Two 36 kg batteries stand side by side in the steel tub of a walk-behind crane. One of these parts stands before them and one behind, to keep them from sliding when the crane brakes or is towed on a trailer. The tub is 440 mm wide inside, with a flat floor, which is our datum. Each battery is 409 mm long across the tub and 225 mm high. A foam strip, 300 mm long, is stuck to our part between 20 and 50 mm above the floor. Between the two parts, a folding side leg is hinged to the outside of each tub wall, with its mounting reaching 124 mm above the floor. When a leg catches the leaning crane it bends that wall, and our part should stay it. Yearly need: 120.

There are two jobs: a low fence for the batteries and a stay for the walls. One plate across the tub does both, welded to the floor and to each wall.

It is laser-cut from 10 mm S355, 440 mm long. In the middle it is 60 mm high, which covers the foam strip with 10 mm to spare. Towards each wall it rises to 150 mm, so its weld runs past the top of the leg's mounting at 124 mm and supports the wall over that whole height.

The rise starts 100 mm from the wall and ends in a 20 mm wide top. The slope makes a gusset, and a 30 mm radius at its foot avoids a sharp inner corner where the wall's bending enters the low part. The plate is symmetrical, so it fits either way round.

CAD program (CadQuery, mm):

```python
"""Battery rib, drawn lying flat: x runs across the tub from its middle, y up from the floor."""

import cadquery as cq

PLATE = 10
TUB_Y = 230
TUB_IN = TUB_Y - PLATE
RIB_H, RIB_END = 60, 150  # the ribs rise at their ends to stay the sides against the legs

edge = [(TUB_IN, 0), (TUB_IN, RIB_END), (TUB_IN - 20, RIB_END), (TUB_IN - 100, RIB_H)]

result = (
    cq.Workplane("XY")
    .polyline(edge + [(-y, z) for y, z in edge[::-1]])
    .close()
    .extrude(PLATE)
    .edges("|Z")
    .filter(lambda e: abs(abs(e.Center().x) - (TUB_IN - 20)) < 0.1)
    .fillet(5)
    .edges("|Z")
    .filter(lambda e: abs(abs(e.Center().x) - (TUB_IN - 100)) < 0.1)
    .fillet(30)
)
```
